Where a corrugated conduit leaves a robot's turntable, it has to be held out beyond the rim, or it rubs on the casting as the arm moves. Please design the support.

Take a point on the deck's cast pad as datum, and measure outward. The pad reaches 18 to one side of it and 24 to the other, and from 30 behind it to 25 ahead. The turntable's rim is at 31. The conduit, Ø42, must hang below the support with its centre at about 86. It sits in a standard rubber-lined P-clamp, whose M5 eye lies 30 mm from the conduit's centre.

Someone will use the conduit as a handle: allow 200 N downward at its centre. The part sees weld spatter and shop dust, and turns with the robot. One each, 300 a year.

With the clamp's eye 30 mm short of the conduit, its screw belongs at 56. A flat strip does the job, 30 wide and 92 long, from 26 behind the datum to 66 ahead.

The strip bends where it leaves the pad, at 25. The lever to the conduit is 86 - 25 = 61 mm, so 200 N gives 12.2 N m. At 5 mm thick the section modulus is 30 × 5² / 6 = 125 mm³ and the stress 98 MPa, against 235 for S235. At 3 mm it would be 271 MPa, past the yield point.

Two M5 screws at ±16 hold it. They lie along the strip, so the rear one resists the tipping with a lever of 41 mm from the pad's edge. All three holes are 5.5.

It is laser cut, deburred and powder coated. There are no bends, because pad and clamp both want a flat face.

The part in CadQuery (millimetres):

```python
"""Conduit holder. A strip on the deck that holds the conduit's clamp out beyond the rim."""

import cadquery as cq

CLEAR = {3: 3.4, 4: 4.5, 5: 5.5, 6: 6.6, 8: 9, 10: 11}
HOLDER_W = 30
HOLDER_REACH = 56
BRACKET_T = 5
BRACKET_SCREWS = 16

screws = [(0, -BRACKET_SCREWS), (0, BRACKET_SCREWS), (0, -HOLDER_REACH)]

result = (
    cq.Workplane("XY")
    .center(0, (BRACKET_SCREWS - HOLDER_REACH) / 2)
    .rect(HOLDER_W, HOLDER_REACH + BRACKET_SCREWS + 20)
    .extrude(BRACKET_T)
    .edges("|Z")
    .fillet(3)
    .faces(">Z")
    .workplane(origin=(0, 0, 0))
    .pushPoints(screws)
    .hole(CLEAR[5])
)
```
